This is the long arm of the right-hand four-bar hinge that carries the 9 kg lid of an outdoor generator; 20,000 are needed a year. It turns on two parallel pivots 243.8 mm apart, each a 9 mm shoulder fixed in a flat steel bracket, and swings through 111 degrees by hand, with its outer side running 0.2 mm from the brackets' faces, so anything that stands out must be on the other side. With the lid open, someone may lean on it sideways, along the pivots, with 100 N shared by two such arms, and the lid should hardly sway.

Sideways stiffness decides the section. A flat strip of 20 x 2.66 has only 31 mm⁴ that way. Held at one end and pushed with 50 N at the other, it would bend by 50 x 244³ / (3 x 210,000 x 31) = 37 mm.

A 17 mm flange along the upper edge, turned away from the brackets, raises this to about 2400 mm⁴, and the same push gives under 1 mm. It runs 6 past both pivots, so no plain strip is left between them.

The outer side stays flat to run past the brackets. Holes of 9.15 turn freely on the 9 mm shoulders.

The shape suits a progressive die: pierce, trim, one bend, part off. DC01 steel takes the bend of 2.5 inside radius easily. The piece is tumbled and zinc plated, because hands pass close to it and the air is damp.

CAD program (CadQuery, mm):

```python
"""Right stay."""

from math import dist
import cadquery as cq

GAUGE_12 = 2.66
LID_SHUT_Y = 10
LID_SHUT_Z = 722
STAY_FOOT = (178, 724)
STAY_HEAD = (-71, 50)
HINGE_T = GAUGE_12
LINK_W = 20
RIVET_SHOULDER = 9

STAY_SHUT = (STAY_HEAD[0] + LID_SHUT_Y, STAY_HEAD[1] + LID_SHUT_Z)
STAY_L = dist(STAY_FOOT, STAY_SHUT)

length = STAY_L
flange = 17

half = LINK_W / 2
top = half + 5.2
inner_r = 2.5
outer_r = inner_r + HINGE_T

# Flat bar with rounded corners
bar = (
    cq.Workplane("YZ")
    .center(length / 2, 0)
    .rect(length + 2 * half, LINK_W)
    .extrude(-HINGE_T)
    .edges("|X")
    .fillet(4)
)

# Flange bent over from the top edge of the bar
lip = (
    cq.Workplane("XZ", origin=(0, -6, 0))
    .moveTo(0, half - 5)
    .lineTo(0, top - outer_r)
    .tangentArcPoint((-outer_r, top), relative=False)
    .lineTo(-flange, top)
    .lineTo(-flange, top - HINGE_T)
    .lineTo(-outer_r, top - HINGE_T)
    .tangentArcPoint((-HINGE_T, top - outer_r), relative=False)
    .lineTo(-HINGE_T, half - 5)
    .close()
    .extrude(-(length + 12))
)

# Rivet holes
holes = (
    cq.Workplane("YZ")
    .pushPoints([(0, 0), (length, 0)])
    .circle((RIVET_SHOULDER + 0.15) / 2)
    .extrude(-HINGE_T)
)

result = bar.union(lip).cut(holes)
```
